We need the right side of an instrument's rear case, 100 a year. Positions are (y back from the case's front, z up from the bench), in mm. The frame behind it presents flat flanges 198 right of the middle, with M4 threads at y 13 and 261, z 70, 330 and 570; at y 70 and 200, z 25; and at y 40 and 126, z 250. The last pair belongs to a drive shelf that slides in from behind; the lower edges of its side ears are at z 238, and it needs something to rest on meanwhile. A hood hinge sits inside at (42, 610), with a 30 mm hub that passes out and M4 threads 25 above and below. It puts 5 N m into the wall. The open hood stops at (83.3, 623.4). The hood's cheek swings with its inner face 203 from the middle. The case is 274 deep, starts at z 8, and a top cover lies on at z 658, held by an M4 screw at y 66, 189 right of the middle. The panel must be earthed, and the drive shelf is earthed to it through its two screws.

The room between frame and cheek is 5 mm. A 2 mm aluminium sheet with 2.2 mm button heads leaves 0.8, so I take 2 mm 5052, laser-cut, bent once and powder-coated. At 100 a year it needs no tool.

The one bend is a 22 mm flange along the top, turned inwards. It stiffens the edge, carries the cover and holds a pressed nut for the cover's screw. The frame's screws get 4.5 mm holes.

The hinge's hub passes a 32 mm hole, 1 mm clear all round. Its two screws are 50 apart, so 5 N m puts 100 N on each, which 2 mm of sheet bears easily.

Two 4.2 mm holes at z 235.9 take pressed pins whose tops are level with the shelf's ears, so the shelf slides in on them and its threads meet their holes. A 5.4 mm hole takes a pressed nut for the hood's stop, and a 4 mm hole low at the rear takes the earth stud. The powder coat insulates, so it is masked in the stud's hole and on a 12 mm spot round it on the inner face, and on 10 mm spots under the heads of the two shelf screws on the outer face. The heads are 7.6 mm wide and can sit 0.25 off centre, so they land wholly on bare metal and not on the coat's edge.

CAD program (CadQuery, mm):

```python
"""Right wall."""

import math

import cadquery as cq

SIDES = (-1, 1)
CLEAR = {2: 2.4, 2.5: 2.9, 3: 3.4, 4: 4.5}
CLINCH = {3: (4.2, 6.3, 1.5), 4: (5.4, 7.9, 2)}  # shank, body, body height
SHEET, BEND, RIM = 2, 2, 22
CASE_W, CASE_D, CASE_H, FOOT_H = 400, 274, 660, 8
SEAM_Y, SEAM_Z = (13, CASE_D - 13), (70, 330, 570)
RIM_Z = 25
CASE_RIM_Y = (70, 200)
SIDE_EARTH = (240, 48)
COVER_SCREW = (189, 66)
CHEEK_END = 28
PIVOT_Y = 42
PIVOT_Z = 610
PIVOT_EARS = 25
HOOD_OPEN = 80
STOP_D = 16
STOP_REACH = 43
STOP_X = CHEEK_END - PIVOT_Y + STOP_D / 2
STOP_TURN = math.radians(-HOOD_OPEN)
STOP_AT = (
    PIVOT_Y + STOP_X * math.cos(STOP_TURN) - STOP_REACH * math.sin(STOP_TURN),
    PIVOT_Z + STOP_X * math.sin(STOP_TURN) + STOP_REACH * math.cos(STOP_TURN),
)
SHELF_Z = 268
SHELF_EAR = 30
SHELF_SCREWS = [(y, 250) for y in (40, 126)]
LEDGE_PINS = [(y, SHELF_Z - SHELF_EAR - CLINCH[3][0] / 2) for y in (32, 134)]


def flange(x, top, length, height, t=SHEET, r=BEND):
    """A square bend and its leg on the edge of a web; x and top give the outer corner."""
    cx, cz = x - r - t, top - r - t
    diagonal = math.sqrt(0.5)
    return (
        cq.Workplane("XZ")
        .moveTo(x, cz)
        .threePointArc((cx + (r + t) * diagonal, cz + (r + t) * diagonal), (cx, top))
        .lineTo(x - height, top)
        .lineTo(x - height, top - t)
        .lineTo(cx, top - t)
        .threePointArc((cx + r * diagonal, cz + r * diagonal), (x - t, cz))
        .close()
        .extrude(-length)
    )


top = CASE_H - SHEET
wall = (
    cq.Workplane("YZ", origin=(CASE_W / 2, 0, 0))
    .moveTo(0, FOOT_H)
    .rect(CASE_D, top - SHEET - BEND - FOOT_H, centered=False)
    .extrude(-SHEET)
    .pushPoints([(y, z) for y in SEAM_Y for z in SEAM_Z] + [(y, RIM_Z) for y in CASE_RIM_Y] + SHELF_SCREWS)
    .hole(CLEAR[4])
    .pushPoints([(PIVOT_Y, PIVOT_Z + t * PIVOT_EARS) for t in SIDES])
    .hole(CLEAR[4])
    .pushPoints([(PIVOT_Y, PIVOT_Z)])
    .hole(32)
    .pushPoints([STOP_AT])
    .hole(CLINCH[4][0])
    .pushPoints([SIDE_EARTH])
    .hole(4)
    .pushPoints(LEDGE_PINS)
    .hole(CLINCH[3][0])
)
wall = wall.union(flange(CASE_W / 2, top, CASE_D - BEND - 1, RIM))
cover_hole = (
    cq.Workplane("XY", origin=(0, 0, top))
    .pushPoints([COVER_SCREW])
    .circle(CLINCH[4][0] / 2)
    .extrude(-SHEET)
)

result = wall.cut(cover_hole)
```
